A piston group must push a table along, while a separate ball guide alone decides where the table runs. Design the loose piece between them. Heights are from the floor of the notch it stands on.

- Below: the piston group's head, 8 mm wide, with a notch 14.08 mm long and 4.2 mm deep.
- Above: a pocket in the table, 20.08 mm along the stroke and 21 across, corners 1.6 mm, ceiling at 5.5 mm. A channel for a steel band runs through its middle, up to 11 mm wide, so only the outer parts of its end walls can be pushed.
- The piece carries a roller, 6 mm in diameter and 8 long, on a 2 x 20 mm shaft with its axis at 3.4 mm. The band rides over it.
- Push: 251 N both ways, reversing each stroke.
- The table is lowered over it blind.
- 3,000 a year.

The pushing surfaces are small, so the piece is steel. It is 20 x 20 x 5 mm, with an opening 8.5 mm wide in each end that leaves two forks. The 14 mm waist between them sits in the notch, and the forks straddle the head and push on the outer parts of the pocket's walls. There they bear on about 25 mm², or 10 MPa at 251 N.

Along the stroke it has 0.08 mm of play at each fit. In the pocket it can move 0.5 mm to either side and upward, so the piston group cannot steer the table.

A 7 x 8.6 mm window takes the roller, and the shaft drops into an open groove that the table covers. The 3.5 mm bars left beside the window bend at about 30 MPa. The groove leaves only 2.4 mm of height in each side, and the push passes about 1.2 mm above the middle of that. This makes about 40 MPa, more than in the bars but little for C45. Chamfers of 0.5 mm guide the blind assembly. The shape is investment cast in C45, and only the drive faces are ground.

The part in build123d (millimetres):

```python
"""Coupler. Its two forks straddle the head of the yoke, the piston group's middle piece; their tips drive the table.
The part's z = 0 is the notch's floor, but BAND_Z, COUPLER_Z and ROLLER_Z are heights from the slide's base."""

from build123d import *

BAND_Z = 31.2
BAND_LIFT = 8
YOKE_HEAD_W = 8
COUPLER_L, COUPLER_WAIST, COUPLER_W, COUPLER_T, COUPLER_Z, COUPLER_R = 20, 14, 20, 5, 32.8, 1.6
COUPLER_FORK = YOKE_HEAD_W + 0.5
LEAD_IN = 0.5  # on the coupler, its notch in the yoke, and its pocket in the table
ROLLER_D = 6
ROLLER_WINDOW = (7, 8.6)
ROLLER_Z = BAND_Z + BAND_LIFT - ROLLER_D / 2
SHAFT_D = 2
ON_FLOOR = (Align.CENTER, Align.CENTER, Align.MIN)
SHAFT_GROOVE = (SHAFT_D + 0.3, ROLLER_Z - SHAFT_D / 2 - COUPLER_Z)  # width, height of its floor

with BuildPart() as coupler:
    with BuildSketch():
        RectangleRounded(COUPLER_L, COUPLER_W, COUPLER_R)
        with PolarLocations(COUPLER_WAIST / 2, 2):
            Rectangle(COUPLER_L, COUPLER_FORK, align=(Align.MIN, Align.CENTER), mode=Mode.SUBTRACT)
    extrude(amount=COUPLER_T)
    chamfer(coupler.edges().filter_by(Plane.XY), LEAD_IN)
    with BuildSketch():
        RectangleRounded(*ROLLER_WINDOW, 1)
    extrude(amount=COUPLER_T, mode=Mode.SUBTRACT)
    with Locations((0, 0, SHAFT_GROOVE[1])):
        Box(SHAFT_GROOVE[0], COUPLER_W, COUPLER_T, align=ON_FLOOR, mode=Mode.SUBTRACT)

result = coupler.part
```
